A kettle's lid is a spun dome that needs something to centre it and keep it on while pouring, up to 70° of tilt, without a hand. That is this ring's job.

From the neck's rim and axis: the neck's bore is 96 mm, straight for 11 mm down and wider below, with its inner edge at radius 48.25. Spun parts here scatter by a few tenths of a millimetre. The whole lid weighs about 125 g, with its centre of mass some 8 mm above the rim.

The dome's edge is a hollow nose, 1.8 mm inside radius, centred at radius 50.3 and 4.1 mm up. Its lip is rolled cold underneath at a slope of 40° and can clamp whatever lies in the nose. Trimming may leave edges 0.3 mm short. Steam and water reach every face, so it has to be food-safe. The lid should drop in without careful aiming. 2,000 a year.

Tilted, the lid leans on the lower side of the neck and would topple about the rim at atan(48/8), near 80°, provided something reaches into the bore to stop it sliding. The ring reaches 12 mm down. It is 95.2 mm across, so 0.8 mm of play absorbs the scatter of two spun pieces.

The lowest 6 mm cone in by 3 mm all round, which lets the lid find the neck. At the foot a 4 mm edge turns inward, so the cut edge never scrapes the bore.

Above, a 40° cone rests on the neck's inner edge and centres the lid. Its rim curls through 80° inside the dome's nose and ends 0.9 mm above the widest point, so even an edge trimmed short is still caught when the lip is rolled.

It is spun from 0.6 mm copper and tinned all over. The rim curls back in by 0.24 mm, so the mandrel must be split.

CAD program (CadQuery, mm):

```python
"""Lid skirt, the right way up on the neck's axis (Z). The neck's rim is at Z = 142, not at zero."""

import math

import cadquery as cq


def heading(angle):
    """The unit vector at an angle from the horizontal."""
    return cq.Vector(math.cos(math.radians(angle)), math.sin(math.radians(angle)))


BODY_T = 1
NECK_R = 49
RIM_Z = 142
RIM_BREAK = 0.25
LID_T = 0.8
NOSE_R = 2.6
SKIRT_T, SKIRT_PLAY, SKIRT_DEPTH, SKIRT_LIP, SKIRT_FILLET = 0.6, 0.8, 12, 4, 1.2
LEAD_W, LEAD_H = 3, 6  # the cone that leads the skirt into the neck
SEAT_SLOPE = 40
SEAT_W = 4.2
EDGE_CURL = 80  # the skirt's edge runs on past the widest point of the lid's nose, so the hem clamps it up against the nose
SEAT, UP_SEAT = cq.Vector(NECK_R - BODY_T + RIM_BREAK, RIM_Z), heading(SEAT_SLOPE)  # the skirt's cone rests on the neck's inner edge
SKIRT_FOOT = SEAT - cq.Vector(RIM_BREAK + SKIRT_PLAY / 2 + LEAD_W, SKIRT_DEPTH)


def bend(corner, radius, h0, h1):
    """The arc that rounds a corner between two headings: centre, radius (negative for a right turn), headings."""
    setback = radius * math.tan(math.radians(h1 - h0) / 2)
    return corner - heading(h0) * setback + heading(h0 + 90) * radius, radius, h0, h1


def skirt_line():
    """The outside of the skirt, from the lip at its foot to the edge that lies in the lid's nose: its start and its arcs."""
    lead = SKIRT_FOOT + cq.Vector(LEAD_W, LEAD_H)
    knee, edge = SEAT - UP_SEAT * ((SEAT.x - lead.x) / UP_SEAT.x), SEAT + UP_SEAT * SEAT_W
    lead_slope = math.degrees(math.atan2(LEAD_H, LEAD_W))
    curl_r = NOSE_R - LID_T
    arcs = [
        bend(SKIRT_FOOT, SKIRT_FILLET + SKIRT_T, 0, lead_slope),
        bend(lead, SKIRT_FILLET + SKIRT_T, lead_slope, 90),
        bend(knee, -SKIRT_FILLET, 90, SEAT_SLOPE),
        (edge + heading(SEAT_SLOPE + 90) * curl_r, curl_r, SEAT_SLOPE, SEAT_SLOPE + EDGE_CURL),
    ]
    return SKIRT_FOOT - cq.Vector(SKIRT_LIP, 0), arcs


def arc_points(arc, t=0):
    """Start, middle and end of an arc, moved by t to the left of the line."""
    centre, radius, h0, h1 = arc
    return [centre - heading(h + 90) * (radius - t) for h in (h0, (h0 + h1) / 2, h1)]


def sheet_section(start, arcs, t):
    """The section of a sheet that lies on the left of the line."""
    section = cq.Workplane("YZ").moveTo(start.x, start.y)
    for arc in arcs:
        a, middle, b = arc_points(arc)
        section = section.lineTo(a.x, a.y).threePointArc(middle, b)
    for arc in reversed(arcs):
        a, middle, b = arc_points(arc, t)
        section = section.lineTo(b.x, b.y).threePointArc(middle, a)
    return section.lineTo(start.x, start.y + t).close()


start, arcs = skirt_line()
t = SKIRT_T

result = sheet_section(start, arcs, t).revolve(360, (0, 0, 0), (0, 1, 0))
```
